The nose camera of a small aircraft hangs between two upright brackets; this is the one at +x. Datum: aircraft centre, top of the floor plate, nose toward -y; mm.

- Floor at z = 0. Roof underside at z = 48.5, with a slot 7 long and 2.5 wide at (15, -55) in a 2.5 plate.
- A 5 diameter post at (15.5, -68), with a 7 diameter head from z = 41.5 up. The bracket must sit on it without rattle.
- Camera: side face at x = 11, tilt axis at y = -54, z = 28.85. Its side has two M2 threads, one on the axis and one 6.5 below when level. The screws have 5 washers.
- Tilt by hand from level to 45 degrees up, with a stop at each end, then clamped by the screws.
- The camera weighs 9 g.
- Outdoors, dry. 500 a year.

A sleeve, a curved slot and a boss toward the camera would take several set-ups to machine, and 500 a year doesn't repay a mould. Printed in PA12 powder, the bracket is one piece without tooling.

It is a 2.2 mm wall standing on the floor. The sleeve along its front edge has a 4.9 mm bore and a 1 mm slit, so it springs on to the 5 mm post and can't rattle. It stops 0.3 mm short of the post's head. A tab, 4.5 mm long and 2 mm high, keys into the roof's slot and stays below its upper face.

Raised pads bring the inner face out to the camera's side, so the M2 screws squeeze the pads on the case and hold the tilt by friction. The lower screw runs in a curved slot 2.3 mm wide, at a radius of 6.5 mm. Its length allows for the screw's clearance, so the stops fall at 0 and 45 degrees.

The model, in build123d:

```python
"""Left cheek."""

import math
from build123d import *

ARM_T = 6
ARM_SINK = 1.5
PLATE_T, TOP_T = 3, 2.5
LEAD_IN = 0.3
NOSE_POST = (15.5, -68)
SHORT_POST = 41                                 # between its shoulders
POST_D = 5
POST_END_D = 7
POST_KNURL = 7
SLOT_W = 2.5
TAB_X, TAB_SLOT_L, TAB_YS = 15, 7, (-55, -42)
BUTTON_H = 1.65                                 # the aircraft rests on its M3 button heads
Z_BOTTOM = BUTTON_H
Z_FLOOR = Z_BOTTOM + PLATE_T
Z_ARM = Z_FLOOR - ARM_SINK
Z_MOTOR = Z_ARM + ARM_T
Z_DECK = Z_MOTOR + PLATE_T
Z_TOP = Z_DECK + SHORT_POST
CAMERA_W = 22
CAMERA_Y = -54
CAMERA_Z = 33.5
CAMERA_MOST = 45
CAMERA_LOCK = 6.5                               # the lock screws lie this far under the pivot
SLEEVE_D, CHEEK_T, CHEEK_END, CHEEK_BOSS_D, M2_HOLE, PRINT_PLAY = 8.6, 2.2, -48, 9, 2.3, 0.3
SLEEVE_GRIP, SLEEVE_SLIT = 0.1, 1               # the slit sleeve is so much narrower than its post, and springs on it
UP = (Align.CENTER, Align.CENTER, Align.MIN)
DOWN = (Align.CENTER, Align.CENTER, Align.MAX)
side = 1

height, x, bore = Z_TOP - Z_FLOOR, side * TAB_X, (POST_D - SLEEVE_GRIP) / 2
sleeve, front = height - POST_KNURL - PRINT_PLAY, NOSE_POST[1] + POST_END_D / 2 + 0.5
pivot, play = (CAMERA_Y, CAMERA_Z - Z_FLOOR), math.degrees((M2_HOLE - 2) / 2 / CAMERA_LOCK)
swing = Edge.make_circle(CAMERA_LOCK, Plane((*pivot, 0)), 270 - CAMERA_MOST + play, 270 - play)
with BuildPart() as body:
    with BuildSketch(Plane.YZ.offset(x)):
        Polygon((NOSE_POST[1], 0), (CHEEK_END, 0), (CHEEK_END, height), (front, height), (front, sleeve), (NOSE_POST[1], sleeve), align=None)
        with Locations((TAB_YS[0], height)):
            Rectangle(TAB_SLOT_L - SLOT_W, 2 * (TOP_T - 0.5))
    extrude(amount=CHEEK_T / 2, both=True)
    chamfer(body.faces().sort_by(Axis.Z)[-1].edges(), 2 * LEAD_IN)
    with Locations((side * NOSE_POST[0], NOSE_POST[1])):
        Cylinder(SLEEVE_D / 2, sleeve, align=UP)
        Cylinder(bore, sleeve, align=UP, mode=Mode.SUBTRACT)
        with Locations((0, 0, sleeve)):
            Cone(bore, bore + 2 * LEAD_IN, 4 * LEAD_IN, align=DOWN, mode=Mode.SUBTRACT)
        with Locations(Rot(0, 0, 90 + side * 50)):
            Box(SLEEVE_D, SLEEVE_SLIT, sleeve, align=(Align.MIN, Align.CENTER, Align.MIN), mode=Mode.SUBTRACT)
    with BuildSketch(Plane.YZ.offset(side * CAMERA_W / 2)):
        with Locations(pivot):
            Circle(CHEEK_BOSS_D / 2)
        SlotArc(swing, CHEEK_BOSS_D - 2.5)
    extrude(amount=side * (TAB_X - CAMERA_W / 2))
    with BuildSketch(Plane.YZ):
        with Locations(pivot):
            Circle(M2_HOLE / 2)
        SlotArc(swing, M2_HOLE)
    extrude(amount=side * CAMERA_W, mode=Mode.SUBTRACT)

result = body.part
```
